This is the fixed body of a small propeller motor, 2,000,000 a year. Heights are from the frame; angles are from the lead exit.

- Frame: three M1.4 x 0.3 screws from below, 6.6 mm circle, at 60, 180 and 300 degrees.
- Stator core: 5.0 mm bore, glued on, from 3.0 to 5.8 mm; key 0.8 wide, 0.15 deep, at -45 degrees.
- Wires: a ring of 5.9 mm inside diameter under the core; over the screws, none below 1.75 mm.
- Two bearings, 4 mm outside, 2 mm wide: lower one from 1.65 mm, upper one ending at 6.7 mm. Touch outer rings only, outside 3.4 mm.
- A 3 mm clip enters sideways at 1.1 mm, at 120 degrees.
- Lead sleeve: 2.3 mm wide, 1.8 mm high, from 5.2 mm out; three wires in it, above 1.2 mm.

Bearings see 25 N sideways in a crash; the leads get a 10 N tug.

Ears, column, keyway and lead anchor in one piece, at this volume, point to die-cast A380. The column and foot have draft. Both bearing seats and the core's seat are then turned in one setting, so they share an axis.

The bearing seats are 3.995 mm, a light press, with a 3.4 mm bore through the step between them. The core's seat is 4.96 mm, leaving 0.02 mm of glue all round, and ends on a 5.5 mm shoulder inside the ring of wires. The keyway has 0.03 mm of play each side.

The foot is 1.5 mm thick, five thread pitches, and stays below the wires over the screws. A 4.2 mm recess takes the clip, which enters through a 3.1 mm slot between two ears.

A tongue 1.8 mm wide runs out under the wires. Its underside is raised 0.22 mm for the sleeve's wall, and two notches 0.2 mm deep key the sleeve. After draft, the tug gives 10 / (1.35 x 0.98), about 8 MPa of tension. Taken at the tongue's top, it pulls 0.49 mm above the section's middle, and adds 10 x 0.49 / (1.35 x 0.98² / 6), about 23 MPa of bending. The 30 MPa in all is well below A380's yield of about 160 MPa.

CAD program (build123d, mm):

```python
"""Base."""

import math
from build123d import *

SHAFT_L = 10.0
SHAFT_TIP = 1.7  # above the propeller's seat
FLANGE_L = 1.0
LEAD_IN = 0.1  # chamfer on shaft, bearing seats and mounting holes
THREAD_D = 1.4
THREAD_PITCH = 0.3
BELL_H = 5.5
BELL_T = 0.8  # thickness of the rotor's top, under the propeller
BEARING_D = 4.0
BEARING_W = 2.0
OUTER_RING_BORE = 3.4
GROOVE_LAND = 0.9  # to the shaft's end
CLIP_T = 0.3
SHIM_T = 0.2  # picked from 0.15, 0.2, 0.25 and 0.3 to suit the two bearings' widths
END_PLAY = 0.05  # 0.02 to 0.07; the magnets, which stand above the core's middle, draw the rotor down
TEETH = 9
TOOTH_ANGLE = 360 / TEETH
CORE_BORE = 5.0
KEY_W = 0.8  # a tab in the bore clocks the stack on the winder and on the base
KEY_H = 0.15
FOOT_T = THREAD_D + LEAD_IN  # a screw that ends flush with it clears the wires by 0.3
FOOT_HUB_D = 5.8
FOOT_BLEND_R = 0.8
EARS = 3
EAR_W = 2.8
MOUNT_PCD = 6.6  # the frame's seat: three M1.4 on a 6.6 circle
TAP_RUN_OUT = 2 * THREAD_PITCH
TONGUE_W = 1.8  # the sleeve is shrunk round the tongue and the tails on it: the leads' strain relief
TONGUE_END = 8.0
TONGUE_TOP = 1.2
TONGUE_R = 0.3
TONGUE_NOTCH_X = 7.0  # the sleeve's lining keys into two notches
TONGUE_NOTCH_R = 0.4
TONGUE_NOTCH_DEPTH = 0.2
DRAFT = 2
GLUE_LINE = 0.02
TUBE_D = CORE_BORE - 2 * GLUE_LINE
TUBE_DRAFT = 1
TUBE_LEAD_IN = (0.5, 0.15)  # long, deep
TUBE_RELIEF = (0.3, 0.06)  # at the shoulder, so that the core seats flat
SHOULDER_D = 5.5
KEY_PLAY = 0.03
KEYWAY_OVER = 0.2  # past the shoulder
SEAT_D = BEARING_D - 0.005  # the middle of M6: a light press, which keeps both outer rings on one axis
RECESS_D = 4.2  # clip and shim are sunk in it
RECESS_H = FOOT_T
CLIP_SLOT_W = 3.1  # the clip and its applicator slide in through it
CLIP_SLOT_ANGLE = 120  # from the leads: between two ears
SLEEVE_T = 0.2  # as shrunk; its lining melts into the gaps between leads, tails and tongue, and is not drawn
SLEEVE_START = 5.2
SLEEVE_FLAT_W = 2.3
CORE_Z = 3.0  # core, magnets and the bell's rim all start here
PROP_SEAT_Z = CORE_Z + BELL_H
SHAFT_Z = PROP_SEAT_Z + SHAFT_TIP - SHAFT_L
TUBE_TOP = PROP_SEAT_Z - BELL_T - FLANGE_L
CLIP_Z = SHAFT_Z + GROOVE_LAND
LOWER_BEARING_Z = CLIP_Z + CLIP_T + SHIM_T + END_PLAY
TONGUE_Z = SLEEVE_T + GLUE_LINE  # its underside, where the sleeve passes below it
LEAD_ANGLE = 101
CORE_ANGLE = 96
KEY_ANGLE = CORE_ANGLE - TOOTH_ANGLE
UPRIGHT = (Align.CENTER, Align.CENTER, Align.MIN)
EPS = 1e-6


def circles(edges, diameter):
    """The circular edges of that diameter, lowest first."""
    return edges.filter_by(GeomType.CIRCLE).filter_by(lambda edge: abs(2 * edge.radius - diameter) < EPS).sort_by(Axis.Z)


def ear_places():
    """The three mounting holes; the leads leave midway between two of them."""
    return PolarLocations(MOUNT_PCD / 2, EARS, 180 / EARS)


def cast_base():
    """The base as cast, before it is cored: a foot with three ears, along +x the tongue for the sleeve, and a tapered column with its keyway."""
    rise = math.tan(math.radians(TUBE_DRAFT))
    with BuildPart() as base:
        with BuildSketch() as ears:
            Circle(FOOT_HUB_D / 2)
            with ear_places(), Locations((-MOUNT_PCD / 4, 0)):
                SlotCenterToCenter(MOUNT_PCD / 2, EAR_W)
            fillet([v for v in ears.vertices() if abs(math.hypot(v.X, v.Y) - FOOT_HUB_D / 2) < EPS and abs(v.Y) > EPS], FOOT_BLEND_R)
        extrude(amount=FOOT_T)
        with BuildSketch():
            RectangleRounded(TONGUE_END, TONGUE_W, TONGUE_R, align=(Align.MIN, Align.CENTER))
            with Locations((TONGUE_NOTCH_X, 0)), GridLocations(0, TONGUE_W + 2 * (TONGUE_NOTCH_R - TONGUE_NOTCH_DEPTH), 1, 2):
                Circle(TONGUE_NOTCH_R, mode=Mode.SUBTRACT)
        extrude(amount=TONGUE_TOP)
        draft(base.faces().filter_by(lambda face: abs(face.normal_at().Z) < EPS), Plane.XY, DRAFT)
        Cone(SHOULDER_D / 2 + CORE_Z * rise, SHOULDER_D / 2 - (TUBE_TOP - CORE_Z) * rise, TUBE_TOP, align=UPRIGHT)
        with BuildSketch(Plane.XY.offset(CORE_Z - KEYWAY_OVER).rotated((0, 0, KEY_ANGLE - LEAD_ANGLE))), Locations((CORE_BORE / 2 - KEY_H - KEY_PLAY, 0)):
            Rectangle(KEY_W, KEY_W + 2 * KEY_PLAY, align=(Align.MIN, Align.CENTER))
        extrude(amount=TUBE_TOP - CORE_Z + KEYWAY_OVER, taper=-TUBE_DRAFT / 2, mode=Mode.SUBTRACT)
    return base.part


def base_underside():
    """What the die leaves free under the base: the recess, the slot that leads the clip into it, and the sleeve's room below the tongue."""
    with BuildPart() as room:
        with BuildSketch(Plane.XY.offset(RECESS_H)):
            Circle(RECESS_D / 2)
            Rectangle(MOUNT_PCD, CLIP_SLOT_W, rotation=CLIP_SLOT_ANGLE, align=(Align.MIN, Align.CENTER))
        extrude(amount=-RECESS_H, taper=-DRAFT)
        with BuildSketch(Plane.XY.offset(TONGUE_Z)), Locations((SLEEVE_START - GLUE_LINE, 0)):
            Rectangle(TONGUE_END - SLEEVE_START + TONGUE_R, SLEEVE_FLAT_W, align=(Align.MIN, Align.CENTER))
        extrude(amount=-TONGUE_Z, taper=-DRAFT)
    return room.part


(lead_l, lead_deep), (relief_l, relief_deep) = TUBE_LEAD_IN, TUBE_RELIEF
with BuildPart() as base:
    add(cast_base())
    add(base_underside(), mode=Mode.SUBTRACT)
    with BuildSketch(Plane.XZ):  # the stator's seat, down to the shoulder on which the core stops
        Polygon((TUBE_D / 2, CORE_Z + relief_l), (TUBE_D / 2 - relief_deep, CORE_Z), (SHOULDER_D, CORE_Z), (SHOULDER_D, TUBE_TOP),
                (TUBE_D / 2 - lead_deep, TUBE_TOP), (TUBE_D / 2, TUBE_TOP - lead_l), align=None)
    revolve(axis=Axis.Z, mode=Mode.SUBTRACT)
    Hole(OUTER_RING_BORE / 2)  # the step between the seats touches the outer rings only
    with Locations((0, 0, TUBE_TOP)):
        Hole(SEAT_D / 2, BEARING_W)
    Cylinder(SEAT_D / 2, LOWER_BEARING_Z + BEARING_W, align=UPRIGHT, mode=Mode.SUBTRACT)
    seats = circles(base.edges(), SEAT_D)
    chamfer([seats[0], seats[-1]], LEAD_IN)
    with ear_places():
        Cylinder(THREAD_D / 2, FOOT_T + TAP_RUN_OUT, align=UPRIGHT, mode=Mode.SUBTRACT)
    chamfer(circles(base.edges(), THREAD_D).group_by(Axis.Z)[0], LEAD_IN)

result = base.part
```
